Design the axle that joins a mobile robot's gear motor to its drive wheel. Measure z outward from the swing arm's inner face.

- Bearings: two 6004 (20 x 42 x 12 mm), side by side from z = 0 to 24. The arm ends at z = 27.
- Motor shaft: 12 mm, from z = −18 to 14, with a 4 mm wide key, 20 mm long, whose top lies 7.5 mm from the axis. The motor's pilot ends at z = −16.
- Inboard of the bearings there is a 32 mm bore round the axle. A 7 mm radial hole at z = −7 lets a key in.
- Wheel: 25 mm bore, 8 mm web with its inner face at z = 48, four M6 clearance holes on a 44 mm circle.
- Torque 10 N m, peak 20. Wheel load 113 N, or 400 N if the suspension bottoms. 105 rpm.
- Indoor floors, wet mopping.
- Four a year.

Torque enters through a keyed 12 mm shaft and leaves through four screws, with two bearings between. One turned stainless piece does it all and stands wet floors.

The 20 mm journal runs through both bearings to a 25 mm shoulder at z = 24. A 58 mm flange, 9 mm thick, ends at the wheel's face and has four M6 threads. Beyond it a 24.95 mm spigot, 5 mm long, centres the wheel.

The 12 mm bore goes right through, so the 4 mm keyway can be wire-cut from end to end; at 66 mm it is too long for a stock 4 mm push broach, which cuts about 43 mm. It leaves 1.9 mm of wall at its corners. An M4 set screw at z = −7, opposite the keyway, holds the axle on the motor shaft.

At the journal's shoulder, 400 N acts 28 mm out: 11.2 N m on 684 mm³, about 16 MPa before the keyway. Peak torque adds about 15 MPa in shear. The inner end stops at z = −13, 3 mm short of the motor's pilot.

The part in CadQuery (millimetres):

```python
"""Wheel axle."""

import cadquery as cq

WHEEL_TRACK, WHEEL_WEB, WHEEL_PCD, WHEEL_FLANGE = 520, 8, 44, 58
SWING_X = 208  # from the wheel's axis
WHEEL_MOTOR_SHAFT = 12
WHEEL_MOTOR_KEY = 4

WHEEL_SEAT = WHEEL_TRACK / 2 - SWING_X - WHEEL_WEB / 2
AXLE_SCREW = (-WHEEL_MOTOR_SHAFT / 2 - 4, 0, -7)
KEYWAY_W, KEYWAY_TO, KEYWAY_LOW, KEYWAY_HIGH = WHEEL_MOTOR_KEY, 7.8, -13, WHEEL_SEAT + 5  # DIN 6885

bore, flange = WHEEL_MOTOR_SHAFT, WHEEL_SEAT - 9

# half section (radius, z), chamfers included
profile = [
    (bore / 2, KEYWAY_LOW + 0.3),
    (bore / 2 + 0.3, KEYWAY_LOW),
    (10 - 0.5, KEYWAY_LOW),
    (10, KEYWAY_LOW + 0.5),
    (10, 24),
    (12.5, 24),
    (12.5, flange),
    (WHEEL_FLANGE / 2 - 0.5, flange),
    (WHEEL_FLANGE / 2, flange + 0.5),
    (WHEEL_FLANGE / 2, WHEEL_SEAT - 0.5),
    (WHEEL_FLANGE / 2 - 0.5, WHEEL_SEAT),
    (24.95 / 2, WHEEL_SEAT),
    (24.95 / 2, KEYWAY_HIGH - 0.6),
    (24.95 / 2 - 0.6, KEYWAY_HIGH),
    (bore / 2 + 0.3, KEYWAY_HIGH),
    (bore / 2, KEYWAY_HIGH - 0.3),
]
axle = cq.Workplane("XZ").polyline(profile).close().revolve(360, (0, 0), (0, 1))

keyway = (
    cq.Workplane("XY", origin=(0, 0, KEYWAY_LOW))
    .rect(KEYWAY_TO, KEYWAY_W)
    .extrude(KEYWAY_HIGH - KEYWAY_LOW)
    .translate((KEYWAY_TO / 2, 0, 0))
)
wheel_holes = (
    cq.Workplane("XY", origin=(0, 0, WHEEL_SEAT))
    .polarArray(WHEEL_PCD / 2, 45, 360, 4)
    .circle(6 / 2)
    .extrude(-9)
)
screw_hole = (
    cq.Workplane("YZ", origin=(AXLE_SCREW[0] - 1, AXLE_SCREW[1], AXLE_SCREW[2]))
    .circle(4 / 2)
    .extrude(6)
)

result = axle.cut(keyway).cut(wheel_holes).cut(screw_hole)
```
